This plate carries a 2 kg zoom camera head on a die bonder. Origin: optical axis at the front face; seen from behind, x right, y up, in mm.

- Bonder: M4 threads behind (±31, 63) and (±31, -41), screwed from the front, heads sunk. Slots 5.5 wide at y = 38.5 and -27.5, open toward -x, end centres at x = -28.
- On the axis: 41.94 pilots, 5.5 long from the front, 3 from behind. Front unit: four M3 on a 56 circle from 0°, 2 mm dowel at 300°. Rear unit: four M3 on a 50 circle from 45°.
- Drive at (0, 51): 17.94 pilot from behind, 8.8 long; M3 screws pass at ±15.5 both ways.
- Gear stud at (8.16, 36.09): 4.98 pilot, 2.2 long, then M4, from the front.
- Sensor feet, M3: (6.38, 63.01), (29.28, 27.59), (-10.21, -38.91); dowel (3.31, 69.30).
- Dry clean room; 200 a year.

Everything in the head is located from this plate, so hole positions matter more than strength. I mill it from aluminium 6061-T6, with the outline and all holes from the front in one set-up. The back is then faced to thickness.

It is 9 mm thick. The two axis pilots take 5.5 + 3 = 8.5 mm of the shared 42 mm bore and don't meet. The M4 heads sink 4.5 mm and leave 4.5 mm under them.

The outline is 80 x 126 mm, which leaves 5 mm beside the 8 mm counterbores. Its corners are cut off by 7 mm.

The gear stud gets a 5 mm seat, 3 mm deep, ahead of its M4 thread: the seat places it and the thread only holds. The drive's screws pass through 3.4 mm holes. Both large bores have a lead-in at each face.

CAD program (OpenSCAD, mm):

```openscad
// Mounting plate.

$fn = 96;

EDGE = 0.3;  // lead-in of the two large bores
FINE_EDGE = 0.2;  // lead-in of the gear stud's seat
CLEAR_3 = 3.4;  // clearance holes
CLEAR_4 = 4.5;
DOWEL = 2;
AXIS_Z = 52;  // optical axis over the plate's lower edge
CENTRES = 51;  // optical axis to motor axis
PLATE_W = 80;
PLATE_H = 126;
PLATE_T = 9;
PLATE_CORNER = 7;
PLATE_EDGE = 0.4;
PLATE_MID = PLATE_H / 2 - AXIS_Z;
PLATE_BORE = 42;
DRIVE_BORE = 18;
HOST_PITCH = [62, 104];  // four M4 cap screws into the host
HOST_SINK_D = 8;
HOST_SINK = 4.5;
NOTCH_W = 5.5;
NOTCH_END = -28;
NOTCH_HEIGHTS = [38.5, -27.5];
MODULE = 0.5;
GEAR_TEETH = 100;
IDLER_TEETH = 48;
PINION_TEETH = 20;
GEAR_TO_IDLER = MODULE * (GEAR_TEETH + IDLER_TEETH) / 2;
IDLER_TO_PINION = MODULE * (IDLER_TEETH + PINION_TEETH) / 2;
IDLER_ANGLE = asin((pow(GEAR_TO_IDLER, 2) + pow(CENTRES, 2) - pow(IDLER_TO_PINION, 2)) / (2 * GEAR_TO_IDLER * CENTRES));
CAM_SWEEP = 160;
CAM_POSE = 38;
FLANGE_PCD = 56;
FLANGE_DOWEL_ANGLE = 300;
FLAG_FROM = 2;
MOTOR_PITCH = 31;
STUD_HOLE = 5;
STUD_SEAT = 3;
INDEX_TILT = 26;  // the bracket's lean
INDEX_OFF = 17;  // its outer face from the motor axis
INDEX_RISE = 13;  // its middle from the motor axis
INDEX_FOOT_HOLE = [6, -5];
INDEX_PIN_HOLE = [6, 2];  // for its dowel
TRAVEL_SLOT = [10, 3.4, 8.5];
TRAVEL_SENSOR_OFF = 3.5;  // across each travel sensor's bracket: its middle from the sensor's radial line
TRAVEL_SCREW_OFF = 3;  // the foot's screw from that middle
TRAVEL_R = 48.2;  // optical axis to those brackets' outer faces
TRAVEL_MARGIN = 6;  // degrees by which each sensor trips before the end of the zoom's turn
TRAVEL_ANGLES = [FLAG_FROM + CAM_POSE - TRAVEL_MARGIN, FLAG_FROM + CAM_POSE - CAM_SWEEP + TRAVEL_MARGIN];  // wide, tele
BLOCK_PCD = 50;
eps = 0.01;

function polar(radius, angle) = [radius * cos(angle), radius * sin(angle)];

function bolt_circle(pcd, count, start = 0) =
    [for (k = [0 : count - 1]) polar(pcd / 2, start + k * 360 / count)];

function rectangle_holes(width, height, up = 0) =
    [for (s = [[1, 1], [-1, 1], [-1, -1], [1, -1]]) [s[0] * width / 2, up + s[1] * height / 2]];

IDLER_AT = polar(GEAR_TO_IDLER, IDLER_ANGLE);
FLANGE_HOLES = bolt_circle(FLANGE_PCD, 4);
BLOCK_HOLES = bolt_circle(BLOCK_PCD, 4, 45);
STAND_HOLES = rectangle_holes(MOTOR_PITCH, MOTOR_PITCH, CENTRES);
HOST_HOLES = rectangle_holes(HOST_PITCH[0], HOST_PITCH[1], PLATE_MID);
FLANGE_DOWEL_AT = polar(FLANGE_PCD / 2, FLANGE_DOWEL_ANGLE);

module index_on_plate() {
    translate([0, CENTRES, 0])
        rotate(INDEX_TILT)
            translate([INDEX_OFF, INDEX_RISE, 0])
                mirror([1, 0, 0])
                    children();
}

module travel_on_plate() {
    for (angle = TRAVEL_ANGLES)
        rotate(angle)
            translate([TRAVEL_R, TRAVEL_SENSOR_OFF, 0])
                mirror([1, 0, 0])
                    children();
}

module at(points) {
    for (p = points)
        translate([p[0], p[1], 0])
            children();
}

// through the plate
module hole(d) {
    translate([0, 0, -eps])
        cylinder(d = d, h = PLATE_T + 2 * eps);
}

// from the plate's lower face
module counterbore(d, depth) {
    translate([0, 0, -eps])
        cylinder(d = d, h = depth + eps);
}

module lead_in(d, edge) {
    translate([0, 0, -eps])
        cylinder(r1 = d / 2 + edge + eps, r2 = d / 2 - eps, h = edge + 2 * eps);
}

module large_bore(d) {
    hole(d);
    lead_in(d, EDGE);
    translate([0, 0, PLATE_T])
        mirror([0, 0, 1])
            lead_in(d, EDGE);
}

module outline() {
    translate([0, PLATE_MID])
        hull() {
            square([PLATE_W - 2 * PLATE_CORNER, PLATE_H], center = true);
            square([PLATE_W, PLATE_H - 2 * PLATE_CORNER], center = true);
        }
}

module blank() {
    hull() {
        linear_extrude(PLATE_T)
            offset(delta = -PLATE_EDGE)
                outline();
        translate([0, 0, PLATE_EDGE])
            linear_extrude(PLATE_T - 2 * PLATE_EDGE)
                outline();
    }
}

module notch() {
    hull()
        for (x = [-PLATE_W, NOTCH_END])
            translate([x, 0, 0])
                hole(NOTCH_W);
}

module plate() {
    difference() {
        blank();

        for (height = NOTCH_HEIGHTS)
            translate([0, height, 0])
                notch();

        large_bore(PLATE_BORE, $fn = 192);
        translate([0, CENTRES, 0])
            large_bore(DRIVE_BORE);

        at([IDLER_AT]) {
            hole(4);  // M4
            counterbore(STUD_HOLE, STUD_SEAT);
            lead_in(STUD_HOLE, FINE_EDGE);
        }

        at(STAND_HOLES)
            hole(CLEAR_3);

        // M3
        at(concat(FLANGE_HOLES, BLOCK_HOLES))
            hole(3);
        index_on_plate()
            at([INDEX_FOOT_HOLE])
                hole(3);
        travel_on_plate()
            at([[TRAVEL_SLOT[2], TRAVEL_SCREW_OFF]])
                hole(3);

        index_on_plate()
            at([INDEX_PIN_HOLE])
                hole(DOWEL);
        at([FLANGE_DOWEL_AT])
            hole(DOWEL);

        at(HOST_HOLES) {
            hole(CLEAR_4);
            counterbore(HOST_SINK_D, HOST_SINK);
        }
    }
}

plate();
```
